- Outer half of a toy blaster that a robot's closed fist holds for good.
- Datum: elbow; x along the forearm, y up, z outward from the joint face (mm).
- Inner half: Ø4.8 screw bosses at (34, 26) and (77.5, 28.5), tips at z 1.5. Screws 2.3 × 8, from outside.
- Fist: opening x 40 to 54, z up to 4.6, reaching down from y 20. The arm's own Ø4.8 screw boss crosses at (47, 0).
- Lit muzzle: on the axis y 26; body Ø7.6, flange Ø8.8 from x 88.4 to 89.6 with flats 7.7 apart, above and below. It must neither turn nor pull out.
- Two 0.9 mm lamp leads run from muzzle to fist and leave at y 6.
- Load: the toy lifted by its blaster, 5.5 N.
- 100,000 a year, indoor play.

Lifting the toy by its blaster must not draw it from the fist. So the grip runs down to y −6.8 and has a 5.1 mm hole round the arm's screw boss. Once the arm is closed, the boss holds the grip like a pin. The grip is 4.5 mm deep on this side, 0.1 mm less than the opening.

I choose ABS, injection moulded, with 1.3 mm walls. The barrel's wall is 2 mm behind its step and 1.1 mm round the muzzle's flange. The half pulls sideways, so barrel, drum, sights and side ribs all form in a plain mould. Two wells take the screw heads below the surface and centre the halves on the inner bosses.

The muzzle needs no fastener. The front wall has a 7.7 mm bore that stops its flange, ribs stand 0.15 mm behind the flange, and two blocks lie along its flats. A 3 mm hole in the rear wall of the grip, shared with the inner half, lets the leads into the fist.

The part in CadQuery (millimetres):

```python
"""Blaster outer."""

import math
import cadquery as cq

WALL = 1.8  # under the screws' heads
DRAFT = 1.0  # degrees on walls
PIN_DRAFT = 0.6  # degrees on bosses and ribs
CLEAR, BOSS_D, WELL_BORE, WELL_D = 2.6, 4.8, 5.2, 7.6
ARM_SCREWS = [(22, 0), (47, 0)]  # on the upper arm; along the forearm
BARREL_Y, MUZZLE_X, MUZZLE_BACK = 26, 91, -2.6  # the blaster's bore over the forearm, its front, and the muzzle's flange behind that
BLASTER_SCREWS, BLASTER_SEAT = [(34, 26), (77.5, 28.5)], 1.5


def rect(u0, u1, v0, v1, r=0):
    return [(u0, v0, r), (u1, v0, r), (u1, v1, r), (u0, v1, r)]


def outline(plane, points, inset=0.0, on_axis=False):
    """A closed wire through counterclockwise (u, v) or (u, v, corner radius), drawn in by inset; with on_axis, an edge at u = 0 stays."""
    at = [cq.Vector(p[0], p[1], 0) for p in points]
    corners = []
    for k, b in enumerate(at):
        a, c = at[k - 1], at[(k + 1) % len(at)]
        into, out = (b - a).normalized(), (c - b).normalized()
        bend = math.atan2(into.cross(out).z, into.dot(out))
        first, second = (0 if on_axis and b.x == q.x == 0 else inset for q in (a, c))
        b = b + (out * first - into * second) * (1 / math.sin(bend))
        r = points[k][2] if len(points[k]) > 2 else 0
        r = r and max(r - inset * math.copysign(1, bend), min(r, 0.8))
        reach = r * math.tan(abs(bend) / 2)
        middle = b + (out - into).normalized() * (r * (1 / math.cos(bend / 2) - 1))
        corners.append((r, *(p.toTuple()[:2] for p in (b - into * reach, middle, b + out * reach))))
    wire = plane.moveTo(*corners[0][3])
    for r, start, middle, end in corners[1:] + corners[:1]:
        wire = wire.lineTo(*start)
        if r:
            wire = wire.threePointArc(middle, end)
    return wire.close()


def pad(points, start, end, inset=0.0, draft=DRAFT, edge=0.0):
    """An outline extruded from start to end, narrowing by draft; edge rounds its far rim."""
    body = outline(cq.Workplane("XY", origin=(0, 0, start)), points, inset).extrude(end - start, taper=draft)
    return body.faces(">Z").edges().fillet(edge) if edge > 0 else body


def turned(at, profile, inset=0.0):
    """A profile of (radius, height) revolved about the upright axis through at."""
    return outline(cq.Workplane("XZ", origin=(*at, 0)), profile, inset, True).revolve(360, (0, 0), (0, 1))


def post(at, start, end, d, draft=PIN_DRAFT):
    """A round pin, d across at start, narrowing toward end; a negative draft widens it."""
    return turned(at, [(0, start), (d / 2, start), (d / 2 - (end - start) * math.tan(math.radians(draft)), end), (0, end)])


def well(at, seat, root):
    """The tube that carries a screw's head down to a boss; its collar centres the two shells."""
    return post(at, seat - 1, root, WELL_D, -PIN_DRAFT)


def well_bore(at, seat, root):
    mouth = WELL_BORE / 2 + (root - seat) * math.tan(math.radians(PIN_DRAFT))
    collar = BOSS_D / 2 + 0.1
    return turned(at, [(0, seat - 2), (collar + 0.4, seat - 2), (collar, seat - 0.6), (collar, seat), (CLEAR / 2, seat), (CLEAR / 2, seat + WALL), (WELL_BORE / 2, seat + WALL), (mouth, root), (0, root)])


GRIP = rect(ARM_SCREWS[1][0] - 6.8, ARM_SCREWS[1][0] + 6.8, -6.8, 24, 2)
GRIP_HALF = 4.5


def blaster_form(inset=0.0):
    if inset:
        barrel = [(0, 78), (5.9, 78), (5.9, MUZZLE_X), (0, MUZZLE_X)]
    else:
        barrel = [(0, 80), (6.6, 80), (6.6, MUZZLE_X - 3.2), (5.7, MUZZLE_X - 3), (5.7, MUZZLE_X - 0.2, 0.6), (0, MUZZLE_X)]
    plane = cq.Plane(origin=(0, BARREL_Y, 0), xDir=(0, 1, 0), normal=(0, 0, -1))
    form = outline(cq.Workplane(plane), barrel, inset, True).revolve(180, (0, 0), (0, 1))
    for points, high, edge in [([(28, 17, 2), (63, 17, 2), (66, 33, 2), (28, 34, 2)], 8.2, 1.4),  # body
                               ([(21.5, 21, 1), (33, 21, 1), (33, 37, 1), (26, 37, 1), (24.5, 40.5, 1), (19.5, 40.5, 1)], 6, 0.6),  # rear sight
                               (rect(28, 37, 27, 37.8, 2.5), 8.8, 1.6),  # breech
                               ([(60, 19, 1), (85.5, 19, 1), (85.5, 33, 1), (80.5, 33.4, 1), (79.5, 36, 1), (75.5, 36, 1), (74.5, 33, 1), (60, 32.5, 1)], 6.4, 0.6),  # nose
                               (GRIP, GRIP_HALF, 0)]:
        form = form.union(pad(points, 0, high - inset, inset, edge=edge - inset))
    drum = turned((65, BARREL_Y), [(0, -2), (8.65, -2), (8.4, 8.4, 2), (5, 10.6, 3), (0, 10.9)], inset)
    upper = cq.Workplane("XY").box(400, 400, 400, centered=(True, True, False))
    return form.union(drum.intersect(upper))


def make_blaster_outer():
    room = blaster_form(1.3)
    room = room.cut(cq.Workplane("XY").center(MUZZLE_X - 1.5, BARREL_Y).rarray(1, 9.9, 1, 2).rect(3, 2.1).extrude(6))  # for the muzzle's flats
    spread = 2 * 6 * math.tan(math.radians(PIN_DRAFT))
    for s in (-1, 1):  # behind its flange
        room = room.cut(
            cq.Workplane("XY", origin=(MUZZLE_X + MUZZLE_BACK - 0.725, BARREL_Y + s * 4.25, 0))
            .rect(1.15, 3.9)
            .workplane(offset=6)
            .rect(1.15 + spread, 3.9 + spread)
            .loft(ruled=True)
        )
    for at in BLASTER_SCREWS:
        room = room.cut(well(at, BLASTER_SEAT, 12))

    half = blaster_form()
    for rail in (rect(36, 62, 32.8, 35.8), rect(68, 75.6, 32.2, 34.2)):  # top rails
        half = half.union(pad(rail, 0, 2.4))
    half = half.union(pad(rect(19.9, 24.2, 39.2, 40.3, 0.3), 5, 7, draft=3))  # lip of the rear sight
    for x in (76, 82.5):  # studs on the nose
        half = half.union(post((x, 21.6), 6, 7.3, 2.8, 10))
    for x in (41, 45, 49, 53):  # side ribs
        half = half.union(pad(rect(x, x + 2, 21, 30.5, 0.8), 7.8, 9, draft=5))
    half = half.cut(room)
    for at in BLASTER_SCREWS:
        half = half.cut(well_bore(at, BLASTER_SEAT, 12))
    return (
        half.cut(cq.Workplane("XY", origin=(*ARM_SCREWS[1], 0)).circle((BOSS_D + 0.3) / 2).extrude(10, both=True))
        .cut(cq.Workplane("YZ", origin=(MUZZLE_X - 3, BARREL_Y, 0)).circle(7.7 / 2).extrude(4))
        .cut(cq.Workplane("YZ", origin=(38, 6, 0)).circle(3 / 2).extrude(5))
    )


result = make_blaster_outer()
```
